Each blade of a folding drone propeller swings on a bush that stands between a yoke below and a strap above. The bush passes through a blade eye 8 mm thick with a 10.2 mm bore, two 2 mm washers and a disc spring that must be pressed to 0.8 mm; the yoke has a 6 mm recess 2.5 mm deep, and the strap, 3.04 mm thick, a 6 mm hole. An M4 screw runs through everything into the yoke. At 6,000 rpm the blade pulls sideways with 2.2 kN, centred 6.8 mm above the yoke, which the screw should not have to carry. The product is used outdoors in spray mist, and 3,600 bushes are needed a year.

To keep the 2.2 kN off the screw, the bush has a pilot at each end that sits in yoke and strap. The strap's end takes slightly more, 2.2 x 6.8 / 12.8 = 1.17 kN. Over the pilot's 14 mm² that is 83 MPa of mean shear at full speed, and about half in hover.

The body is 10 mm in diameter and 12.8 mm long: 8 for the eye, 4 for the washers and 0.8 for the pressed spring. Tightening the screw clamps the strap on the bush's shoulders, so the blade's friction is set by this length and not by the screw.

The pilots are 5.97 mm, for 0.03 mm of play, and 2 mm long, so neither touches bottom in the yoke nor stands out of the strap. Both ends are the same, so it fits either way up. It is turned from stainless 303 bar, with a 4.2 mm bore.

The part in CadQuery (millimetres):

```python
"""Blade bush."""

import cadquery as cq

BLADE_BOSS_T = 8
WASHER_T = 2
BUSH_D = 10
BUSH_BORE = 4.2
BUSH_PILOT_D = 6
BUSH_PILOT = 2
BUSH_PLAY = 0.03
BLADE_GAP = 0.8
BUSH_L = BLADE_BOSS_T + 2 * WASHER_T + BLADE_GAP


def turned(profile):
    """Solid turned about z from (diameter, z) points."""
    return (
        cq.Workplane("XZ")
        .polyline([(d / 2, z) for d, z in profile])
        .close()
        .revolve(360, (0, 0), (0, 1))
    )


BUSH_END = [(BUSH_PILOT_D - BUSH_PLAY - 0.6, -BUSH_PILOT), (BUSH_PILOT_D - BUSH_PLAY, 0.3 - BUSH_PILOT), (BUSH_PILOT_D - BUSH_PLAY, 0), (BUSH_D, 0)]
BUSH_TOP = [(d, BUSH_L - z) for d, z in BUSH_END]

bush = turned([(BUSH_BORE, -BUSH_PILOT), *BUSH_END, *BUSH_TOP[::-1], (BUSH_BORE, BUSH_L + BUSH_PILOT)])

result = bush
```
